A drill tap centre needs its work table: 400 a year, under coolant and chips. Measure from the middle of the top, x lengthwise.

Customers' fixtures use 16 mm T-slots at 125 pitch, along x; a tilting unit's foot covers x=-325 to 305, y=±150.

65 below the top lie four guide blocks at x=±160, y=±125 (M8, 45 x 57 apart), the ball nut's yoke (M10 at x=-74 and -46, y=±35) and an oil block (M5 at x=±32, y=99). Blocks and yoke can be screwed on only from above; the oil block goes on first.

Way covers start at x=±331, 33 below the top, on M5 at x=±341, y=0 and ±165. The table also pushes two cushions, 55 to 67 down, with faces at x=±215; beyond those nothing hangs lower than 54.

It carries 113 kg and reverses from 1 m/s; the screw pushes with up to 11.3 kN.

The table must be stiff and hold its slots true, but it is also thrown back and forth, so iron goes only where it works.

It is sand cast in grey iron, which damps vibration and lets pads, ledges and pockets come with the pattern. Cast top down, the face that is later ground and slotted gets the soundest metal.

- **Top:** 660 x 381 mm, so the tilting unit's foot is supported over its whole length.
- **Body:** 53 mm deep. Pads 12 mm high reach down to blocks and yoke, and their ends at x=±215 push the cushions.
- **Pockets:** eight, 19 mm deep, between the slots. They save over 6 kg and leave the yoke's seat solid.
- **Screws:** counterbored from above. Those of each block straddle an outer slot, with 8 mm of iron between.
- **Ends:** the slots are 28 mm deep and the cover ledges lie 33 mm down, so chips and T-nuts can leave at both ends.

The part in FreeCAD (millimetres):

```python
"""Table."""

import math
import FreeCAD as App
import Part
from FreeCAD import Vector

TABLE_L, TABLE_W, TABLE_T, TABLE_TOP = 660, 381, 53, 770
X_BED = 669
SHEET = 2
DRAFT, CAST_FILLET = 1.5, 3  # castings: degrees of draft; the least fillet
CLEARANCE = {8: 9, 10: 11}
CAP_HEAD = {8: 13, 10: 16}  # ISO 4762: head
SIDES = (-1, 1)


def rect(u0, u1, v0, v1, r=0):
    return [(u0, v0, r), (u1, v0, r), (u1, v1, r), (u0, v1, r)]


def both(half):
    """A symmetric outline from its right half."""
    return [*half, *[(-u, *rest) for u, *rest in reversed(half)]]


def contour(points, z, inset=0):
    """A level wire through (x, y) or (x, y, corner radius), counterclockwise with square corners."""
    corners = []
    for k, (x, y, *r) in enumerate(points):
        p = Vector(x, y, z)
        a, b = ((Vector(*points[j % len(points)][:2], z) - p).normalize() for j in (k - 1, k + 1))
        side = 1 if b.cross(a).z > 0 else -1  # -1: an inside corner
        p = p + (a + b) * (side * inset)
        if r and r[0]:
            radius = r[0] - side * inset
            corners.append([p + a * radius, p + (a + b) * (radius * (1 - math.sqrt(0.5))), p + b * radius])
        else:
            corners.append([p])
    edges = []
    for k, corner in enumerate(corners):
        if len(corner) == 3:
            edges.append(Part.Arc(*corner).toShape())
        edges.append(Part.LineSegment(corner[-1], corners[(k + 1) % len(corners)][0]).toShape())
    return Part.Wire(edges)


def prism(points, way):
    """Extrudes a sharp-cornered outline."""
    return Part.Face(Part.makePolygon([*points, points[0]])).extrude(way)


def drafted(a, b, outline, r=0):
    """A casting's boss, rib or pocket: it narrows by the draft from a to b, where its edges are rounded by r."""
    inset = abs(b - a) * math.tan(math.radians(DRAFT))
    solid = Part.makeLoft([contour(outline, a), contour(outline, b, inset)], True, True)
    if r:
        solid = solid.makeFillet(r, [e for e in solid.Edges if abs(e.CenterOfMass.z - b) < 0.01])
    return solid


def grid(us, vs):
    return [(u, v) for u in us for v in vs]


def holes(d, z0, z1, points):
    return [Part.makeCylinder(d / 2, z1 - z0, Vector(x, y, z0)) for x, y in points]


def drill(d, length, at, points):
    """Clearance holes, with counterbores from the screw heads' seat up through the top."""
    return holes(CLEARANCE[d], at - length, at, points) + holes(CAP_HEAD[d] + 1, at, at + TABLE_T, points)


BLOCK_H = 36
BLOCK_HOLES = grid((-22.5, 22.5), (-28.5, 28.5))
METER_H = 16
METER_Y = 99
GAUGE, STANCE, YOKE = 125, 160, -60  # half the distance between rails and between blocks; the yoke's place along x

TABLE_UNDER = X_BED + BLOCK_H - TABLE_TOP
SLOT_PITCH, SLOT_W, SLOT_HEAD, SLOT_LIP, SLOT_DEEP = 125, 16, 27, 17, 28  # T-slot 16
T_SLOT = both([(SLOT_HEAD / 2, -SLOT_DEEP), (SLOT_HEAD / 2, -SLOT_LIP), (SLOT_W / 2, -SLOT_LIP), (SLOT_W / 2, -0.5), (SLOT_W / 2 + 1.5, 1)])
TABLE_PAD, LEDGE_L, LEDGE_DROP = 215, 22, SLOT_DEEP + 5  # the table's covers lie below the slots, which stay open for nuts and chips


def table_casting():
    end, side = TABLE_L / 2, TABLE_W / 2
    profile = both([(end - (TABLE_T - LEDGE_DROP) * math.tan(math.radians(DRAFT)), -TABLE_T), (end, -LEDGE_DROP), (end, 0)])
    body = prism([Vector(x, -side, z) for x, z in profile], Vector(0, TABLE_W, 0))

    # ledges for the way covers
    right = both([(2 - side, end), (10 - side, end, CAST_FILLET), (10 - side, end + LEDGE_L, 6)])
    ledges = drafted(-LEDGE_DROP, -TABLE_T, both([(x, y, *r) for y, x, *r in right]))

    # pads
    outlines = [rect(-TABLE_PAD, TABLE_PAD, v0, v1, 6) for v0, v1 in ((-162, -88), (88, 162))]
    outlines.append(rect(-95, -25, -55, 55, 6))
    pads = [drafted(-TABLE_T, TABLE_UNDER, o) for o in outlines]

    casting = body.fuse(ledges).removeSplitter()
    casting = casting.fuse(pads).removeSplitter()

    # round the feet of the pads
    feet = []
    for e in casting.Edges:
        at = e.CenterOfMass
        if abs(at.z + TABLE_T) < 0.01 and abs(at.x) < TABLE_PAD + 1 and abs(at.y) < side - 1:
            feet.append(e)
    casting = casting.makeFillet(CAST_FILLET, feet)

    # pockets between the slots
    pockets = [
        drafted(-TABLE_T, -LEDGE_DROP - 1, rect(a, b, v0, v1, 12), r=6)
        for a, b in ((-312, -215), (-200, -105), (-15, 140), (155, 312))
        for v0, v1 in ((-78, -28), (28, 78))
    ]
    return casting.cut(pockets)


table = table_casting()
table = table.makeChamfer(1, [e for e in table.Edges if abs(e.CenterOfMass.z) < 0.01])

slots = [
    prism([Vector(-TABLE_L, y + k * SLOT_PITCH, z) for y, z in T_SLOT], Vector(2 * TABLE_L, 0, 0))
    for k in (-1, 0, 1)
]
table = table.cut(slots)

blocks = grid((-STANCE, STANCE), (-GAUGE, GAUGE))
block_screws = drill(8, 40, TABLE_UNDER + 28, [(x + u, y + v) for x, y in blocks for u, v in BLOCK_HOLES])
yoke_screws = drill(10, 40, TABLE_UNDER + 22, grid((YOKE - 14, YOKE + 14), (-35, 35)))
table = table.cut(block_screws + yoke_screws)

# tapped holes, half a diameter deeper than their M5 screws
cover_at = SHEET - LEDGE_DROP
cover_screws = holes(5, cover_at - 10 - 2.5, cover_at, grid([s * (TABLE_L + LEDGE_L) / 2 for s in SIDES], (-165, 0, 165)))
meter_at = TABLE_UNDER - METER_H
meter_screws = holes(5, meter_at, meter_at + 30 + 2.5, grid((-32, 32), [METER_Y]))
table = table.cut(cover_screws + meter_screws)

result = table.removeSplitter()
Part.show(result)
```
